- Drives two cycloid discs in opposite 1 mm orbits, at 780 rpm.
- Datum: plane midway between the discs, whose centres lie 4.55 mm either side.
- Each disc runs on a roller set of 23 mm inside diameter and 9 mm width, with no inner ring.
- Two tapered bearings, 12 mm bore and 11 mm wide cones, with their backs 10.4 mm from the datum. A 1.3 mm washer lies inside each.
- A 39-tooth gear with a 5 mm hub sits from 30.5 mm to the rear. It must be in time with the throws however it is fitted, and be held both ways.
- Momentary loads: 15 kN on each eccentric, 11 kN on each bearing, 12.4 N m from the gear.
- Two must match in each reducer: throws within 0.01 mm.
- 10,000 a year.

Rollers run straight on the eccentrics, so the surface must be hard and the core tough: 16MnCr5, turned from bar with the eccentrics in offset jaws, carburised and ground.

A 20.5 mm neck between the eccentrics lies just below both surfaces and gives the grinding wheel room. Each 12.01 mm journal meets its cheek in an undercut with a 0.5 mm radius lying wholly below the ground surface. No grinding corner is left at the most stressed place, and the washer seats flat.

The gear sits on an 11 mm spline of 13 teeth. Since 39 is 3 × 13, every position is in time. The spline is hobbed in line with the throws and masked from carburising. Two circlip grooves hold the hub.

The hob runs out into a 7.7 mm waist, where 12.4 N m gives 16T/(πd³) = 138 MPa in shear. The gear's teeth, at 19.5 mm radius and 20°, also push the shaft sideways with 12,400 / (19.5 × cos 20°) = 677 N. That acts 10.6 mm behind the waist's front fillet, where 32M/(πd³) adds 160 MPa of bending. Together they make √(160² + 3 × 138²) = 288 MPa, about half of the some 600 MPa at which the core yields.

The part in CadQuery (millimetres):

```python
"""Crankshaft. z runs to the rear; the datum midway between the discs lies at z = 36.5."""

from math import acos, cos, pi, radians, sin, tan
import cadquery as cq

EDGE = 0.5  # lead-in on seats, bores and hole mouths
SMALL_EDGE = 0.3
UNDERCUT_W, UNDERCUT_R, UNDERCUT_DEPTH = 1.1, 0.5, 0.2  # at ground shoulders
THROW = 1.0
MESH_Z = 36.5  # the plane between the discs
DISC_T = 9
DISC_GAP = 0.1
TAPER_BORE = 12
CONE_W = 11
JOURNAL_D = TAPER_BORE + 0.01
FLANGE_REAR = 63.5
SPUR_TEETH = 39
PRESSURE_ANGLE, BACKLASH = 20, 0.045  # the backlash is for gear teeth; the spline here is cut with none
SPUR_Z = FLANGE_REAR + 3.5
SPUR_HUB_W = 5
SPLINE_TEETH = SPUR_TEETH // 3  # so the gear is in time however it goes on
SPLINE_D, SPLINE_MODULE, SPLINE_SHIFT = 11, 0.7, 0.35  # involute spline
ECCENTRIC_D, ECCENTRIC_W, NECK_D, NECK_W = 23, DISC_T + DISC_GAP, 20.5, 1.3
FRONT_CHEEK, REAR_CHEEK = MESH_Z - ECCENTRIC_W, MESH_Z + ECCENTRIC_W  # the washers lie against these, and keep the roller cages on the eccentrics
JOURNAL_UNDERCUT = UNDERCUT_R  # so deep that its whole radius lies under the ground journal, and runs out into the cheek
WASHER_T = 1.3
FRONT_CONE, REAR_CONE = FRONT_CHEEK - WASHER_T, REAR_CHEEK + WASHER_T
CRANK_FRONT, JOURNAL_END = FRONT_CONE - CONE_W, REAR_CONE + CONE_W
CLIP_GROOVE_D = 10.5
CLIP_GROOVE_W = 1.1
CLIP_GROOVES = (SPUR_Z - CLIP_GROOVE_W, SPUR_Z + SPUR_HUB_W)
SPLINE_FRONT, CRANK_REAR = SPUR_Z - 3.5, SPUR_Z + SPUR_HUB_W + 2.5
SPOT_D, SPOT_DEPTH = 3, 2.6  # 60 degree centres for grinding
WAIST_D, WAIST_R = 7.7, 1.5  # the hob runs out into it
WAIST_END = SPLINE_FRONT + WAIST_R
WAIST = (WAIST_D, (JOURNAL_END + WAIST_END) / 2, WAIST_END - JOURNAL_END, WAIST_R)


def polar(radius, angle):
    return radius * cos(radians(angle)), radius * sin(radians(angle))


def round_groove(floor_d, z, width, radius=UNDERCUT_R):
    section = cq.Sketch().rect(4, width).vertices().fillet(radius)
    return (
        cq.Workplane("XZ")
        .placeSketch(section.moved(cq.Location((floor_d / 2 + 2, z, 0))))
        .revolve(360, (0, 0, 0), (0, 1, 0))
    )


def undercut(seat_d, shoulder_z, side, depth=UNDERCUT_DEPTH):
    """Floor, middle and width of the groove at a shoulder; side is where the seat lies."""
    return seat_d - 2 * depth, shoulder_z + side * UNDERCUT_W / 2, UNDERCUT_W


def involute_teeth(workplane, module, teeth, tip_d, shift=0, backlash=BACKLASH):
    """Draw the outline of a wheel with round roots and a tooth on +x."""
    alpha, pitch_r = radians(PRESSURE_ANGLE), module * teeth / 2
    root_r = pitch_r + (shift - 1.25) * module
    foot_r = max(root_r + module / 4, pitch_r * cos(alpha))

    def half_tooth(r):
        lean = acos(pitch_r * cos(alpha) / r)
        thickness = module * (pi / 2 + 2 * shift * tan(alpha)) - backlash
        return (thickness / 2 / pitch_r + tan(alpha) - alpha - tan(lean) + lean) * 180 / pi

    tip_r, step = tip_d / 2, 360 / teeth
    middle_r = (foot_r + tip_r) / 2
    foot, middle, tip = (half_tooth(r) for r in (foot_r, middle_r, tip_r))
    outline = workplane.moveTo(*polar(foot_r, -foot))
    for k in range(teeth):
        a = k * step
        outline = (
            outline
            .threePointArc(polar(middle_r, a - middle), polar(tip_r, a - tip))
            .threePointArc(polar(tip_r, a), polar(tip_r, a + tip))
            .threePointArc(polar(middle_r, a + middle), polar(foot_r, a + foot))
            .threePointArc(polar(root_r, a + step / 2), polar(foot_r, a + step - foot))
        )
    return outline.close()


front_undercut, rear_undercut = (undercut(JOURNAL_D, z, side, JOURNAL_UNDERCUT) for z, side in ((FRONT_CHEEK, -1), (REAR_CHEEK, 1)))

front_eccentric = (
    cq.Workplane("XY", origin=(-THROW, 0, FRONT_CHEEK))
    .circle(ECCENTRIC_D / 2)
    .extrude(ECCENTRIC_W)
    .faces("<Z")
    .chamfer(SMALL_EDGE)
)
rear_eccentric = (
    cq.Workplane("XY", origin=(THROW, 0, MESH_Z))
    .circle(ECCENTRIC_D / 2)
    .extrude(ECCENTRIC_W)
    .faces(">Z")
    .chamfer(SMALL_EDGE)
)
shaft = (
    cq.Workplane("XZ")
    .polyline([
        (0, CRANK_FRONT + SPOT_DEPTH),
        (SPOT_D / 2, CRANK_FRONT),
        (JOURNAL_D / 2 - EDGE, CRANK_FRONT),
        (JOURNAL_D / 2, CRANK_FRONT + EDGE),
        (JOURNAL_D / 2, JOURNAL_END - EDGE),
        (JOURNAL_D / 2 - EDGE, JOURNAL_END),
        (CLIP_GROOVE_D / 2, JOURNAL_END),
        (SPLINE_D / 2, SPLINE_FRONT),
        (SPLINE_D / 2, CRANK_REAR - EDGE),
        (SPLINE_D / 2 - EDGE, CRANK_REAR),
        (SPOT_D / 2, CRANK_REAR),
        (0, CRANK_REAR - SPOT_DEPTH),
    ])
    .close()
    .revolve(360, (0, 0, 0), (0, 1, 0))
)
crank = front_eccentric.union(rear_eccentric).union(shaft)

for groove in (front_undercut, (NECK_D, MESH_Z, NECK_W), rear_undercut, WAIST):
    crank = crank.cut(round_groove(*groove))

spline_blank = cq.Workplane("XY", origin=(0, 0, SPLINE_FRONT)).circle(SPLINE_D)
spline_spaces = involute_teeth(
    spline_blank, SPLINE_MODULE, SPLINE_TEETH, SPLINE_D + SPLINE_MODULE / 4, SPLINE_SHIFT, backlash=0
).extrude(CRANK_REAR - SPLINE_FRONT)
crank = crank.cut(spline_spaces)

for z in CLIP_GROOVES:
    crank = crank.cut(
        cq.Workplane("XY", origin=(0, 0, z))
        .circle(SPLINE_D)
        .circle(CLIP_GROOVE_D / 2)
        .extrude(CLIP_GROOVE_W)
    )

result = crank
```
